When a tall wheeled robot is shoved sideways, a roller at its rim should catch it. Design the piece that holds this roller under the deck, two per robot, 400 a year. The datum is the floor under the robot's centre, with x outward along the axle.

The deck's underside is at z = 70 and its round rim at a radius of 258 mm. A slot for the drive wheel reaches out to x = 210, and M6 threads sit at x = 226, 11 mm ahead of and behind the axle. The roller is 50 mm in diameter and turns on an M8 bolt along x at z = 29, so it hangs 4 mm off the floor. Its hub bears at x = 250, and the middle of its tread is at x = 261. At the point of tipping it carries the whole robot, 440 N. The floor is mopped daily.

The roller's load acts upward and presses the piece against the deck beside its bend, at x = 242. It lies 19 mm outside that contact, so it also pulls at the two M6 screws, 16 mm inside it, with about 260 N each. A simple angle is enough, laser-cut from 4 mm S235, bent once and powder-coated against the wet.

The bending peaks at that contact: 440 N x 19 mm = 8.4 N m. The angle is 42 mm wide, or 112 mm³, so the stress is 75 MPa. At the bolt hole only 33.6 mm is left, or 90 mm³, but the tread stands just 13 mm outside the middle of the upright leg, which makes 64 MPa. That leaves room for a hard landing before the steel yields at 235 MPa.

The upper leg starts at x = 214, clear of the wheel's slot. The upright one ends 12 mm below the bolt, at z = 17, with its corners rounded by 12 mm. The bolt hole is 8.4 mm, because the coat takes about 0.14 mm off its diameter and the M8 must still pass.

The part in CadQuery (millimetres):

```python
"""Tip bracket. An angle under the deck's rim, outside the drive wheel; the anti-tip roller is bolted to its outer face."""

import cadquery as cq

CLEAR = {2: 2.4, 3: 3.4, 4: 4.5, 5: 5.5, 6: 6.6, 8: 9}
PLATE_Z = 70
TIP_X = 250
TIP_GAP = 4
TIP_D = 50
TIP_Z, TIP_BRACKET_W, TIP_EDGE, TIP_SCREW_X, TIP_PITCH = TIP_GAP + TIP_D / 2, 42, 12, 226, 22
TIP_BOLT_HOLE = 8.4  # for M8, to ISO 273 fine; it is coated with the bracket
FRAME_T = 4

TIP_SCREWS = [(TIP_SCREW_X, y * TIP_PITCH / 2) for y in (-1, 1)]

t, half = FRAME_T, TIP_BRACKET_W / 2
bracket = (
    cq.Workplane("XZ")
    .moveTo(TIP_SCREW_X - TIP_EDGE, PLATE_Z)
    .lineTo(TIP_X - 2 * t, PLATE_Z)
    .tangentArcPoint((TIP_X, PLATE_Z - 2 * t), relative=False)
    .lineTo(TIP_X, TIP_Z - TIP_EDGE)
    .lineTo(TIP_X - t, TIP_Z - TIP_EDGE)
    .lineTo(TIP_X - t, PLATE_Z - 2 * t)
    .tangentArcPoint((TIP_X - 2 * t, PLATE_Z - t), relative=False)
    .lineTo(TIP_SCREW_X - TIP_EDGE, PLATE_Z - t)
    .close()
    .extrude(half, both=True)
)
bracket = bracket.edges("|X").edges("<Z").fillet(TIP_EDGE)
bracket = bracket.faces(">Z").workplane(origin=(0, 0, PLATE_Z)).pushPoints(TIP_SCREWS).hole(CLEAR[6], t)
bracket = bracket.faces(">X").workplane(origin=(TIP_X, 0, TIP_Z)).hole(TIP_BOLT_HOLE, t)

result = bracket
```
